Closing a control box from below and propping it up are one job here. The box stands on a floor or table beside a sports machine.

- Box: open underneath, 158 wide and 108 deep, corner radius 6.
- Fixing: four 2.9 mm screws from below. From the middle of the front edge they lie 69.5 mm to each side, at 10 and 98 mm back.
- The face must slope at 30 degrees, with the front edge on the floor.
- Keys lie between 17 and 89 mm from the front edge and up to 62 mm to each side; pressing one with 5 N must not tip the unit, which weighs about 0.5 kg.
- A hand may lean on it with 50 N.
- It is carried about and scraped over hall floors.
- 2,000 are needed each year.

Lid and stand can be one sheet: 1.5 mm DC01, cut by laser, folded, tumbled and powder coated. Steel also puts weight at the bottom, and a laser spares a press tool.

The plate repeats the box's 158 x 108 mm outline with four 3.2 mm holes. A tongue 146 mm wide runs on from the rear edge and folds down by 90 degrees. With the plate at 30 degrees, that makes the leg slope back. Its straight part is 61.2 mm long and the foot turns out by 60 degrees, which brings the foot flat to the floor together with the front edge.

The foot meets the floor from 132.5 to 147 mm behind the front edge, beyond every key. With an upright leg 44 mm wide, the unit's weight would keep it down at 5 N, but 50 N on a rear corner would tip it. So would a hand that leans on an outer key: 62 mm out and 74 mm back, 50 N square to the face would meet the floor 24 mm outside the line from the front corner to the foot, which gives 1.0 Nm against 0.25 Nm from the weight. Tongue, leg and foot therefore take up the whole straight part of the rear edge, and the leg slopes back. A push square to the face lands 125 mm back at most, and no more than 6 mm outside the line from front corner to foot: 43 N x 6 mm = 0.26 Nm, against 4.9 N x 73 mm = 0.36 Nm from the weight. So the rear corners hold too. The leg runs parallel to the rear screws, 15 mm behind their axes, and leaves room for the driver. The extra width weighs 0.1 kg, which the sum leaves out.

The foot ends 30 mm further back than an upright leg's would. Whoever lays out the machine is asked to stand the unit 60 mm further from it, so that the foot clears the nearest caster.

Tumbling only breaks the edges of the foot's two free corners. Left square, they would catch hands and score floors, so the laser rounds them to 5 mm.

At worst 50 N stands on the foot's tip, 54 mm behind the tongue's root: 50 x 54 / (146 x 1.5² / 6) = 49 MPa, which steel bears.

The model, in FreeCAD:

```python
"""Control base."""

import math
import FreeCAD as App
import Part
from FreeCAD import Vector

CLEAR = {2.9: 3.2, 3: 3.4, 3.5: 3.8, 4: 4.5, 5: 5.5, 6: 6.4}
CONTROL = (158, 108)
CONTROL_CORNER = 6
CONTROL_LEAN = 30
CONTROL_PLATE_T, LEG_W, LEG_FOOT, FOOT_R = 1.5, 146, 18, 5  # the leg is as wide as the straight part of the rear edge, so a leaning hand can't tip the unit
PANEL_Y = 54
CONTROL_SCREWS = [(x, PANEL_Y + y) for x in (-69.5, 69.5) for y in (-44, 44)]


def polar(r, angle, centre):
    """A point around centre in the side view, with the angle from +y towards +z."""
    return centre + Vector(0, r * math.cos(math.radians(angle)), r * math.sin(math.radians(angle)))


def line(a, b):
    return Part.LineSegment(a, b).toShape()


def bend(r, a0, a1, centre):
    return Part.Arc(*[polar(r, a, centre) for a in (a0, (a0 + a1) / 2, a1)]).toShape()


LEG_BEND_R, LEG_TURN, FOOT_TURN = 2, 90, 90 - CONTROL_LEAN
LEG_ROOT = CONTROL[1] + 3
HEEL_Y = LEG_ROOT + 2 * LEG_BEND_R + CONTROL_PLATE_T  # the axis of the foot's bend
LEG_L = (HEEL_Y * math.sin(math.radians(CONTROL_LEAN)) - LEG_BEND_R - CONTROL_PLATE_T) / math.cos(math.radians(CONTROL_LEAN)) - LEG_BEND_R

# plate
plate = Part.makeBox(CONTROL[0], CONTROL[1], CONTROL_PLATE_T, Vector(-CONTROL[0] / 2, 0, 0))
plate = plate.makeFillet(CONTROL_CORNER, [e for e in plate.Edges if e.BoundBox.ZLength > CONTROL_PLATE_T / 2])
for x, y in CONTROL_SCREWS:
    plate = plate.cut(Part.makeCylinder(CLEAR[2.9] / 2, CONTROL_PLATE_T + 2, Vector(x, y, -1)))

# leg and foot, as one bent strip
inner, outer = LEG_BEND_R, LEG_BEND_R + CONTROL_PLATE_T
knee = Vector(-LEG_W / 2, LEG_ROOT, -LEG_BEND_R)
heel = Vector(-LEG_W / 2, HEEL_Y, -LEG_BEND_R - LEG_L)
toe = polar(LEG_FOOT - outer, -CONTROL_LEAN, heel)  # level with the floor
foot_angle = 180 + FOOT_TURN
root_top = Vector(-LEG_W / 2, CONTROL[1], CONTROL_PLATE_T)
root_bottom = Vector(-LEG_W / 2, CONTROL[1], 0)

profile = Part.Wire([
    line(root_top, polar(outer, LEG_TURN, knee)),
    bend(outer, LEG_TURN, 0, knee),
    line(polar(outer, 0, knee), polar(inner, 180, heel)),
    bend(inner, 180, foot_angle, heel),
    line(polar(inner, foot_angle, heel), polar(inner, foot_angle, toe)),
    line(polar(inner, foot_angle, toe), polar(outer, foot_angle, toe)),
    line(polar(outer, foot_angle, toe), polar(outer, foot_angle, heel)),
    bend(outer, foot_angle, 180, heel),
    line(polar(outer, 180, heel), polar(inner, 0, knee)),
    bend(inner, 0, LEG_TURN, knee),
    line(polar(inner, LEG_TURN, knee), root_bottom),
    line(root_bottom, root_top),
])
leg = Part.Face(profile).extrude(Vector(LEG_W, 0, 0))
foot_corners = [e for e in leg.Edges if abs(e.Length - CONTROL_PLATE_T) < 1e-4 and e.CenterOfMass.y > HEEL_Y]
leg = leg.makeFillet(FOOT_R, foot_corners)

result = plate.fuse(leg).removeSplitter()
Part.show(result)
```
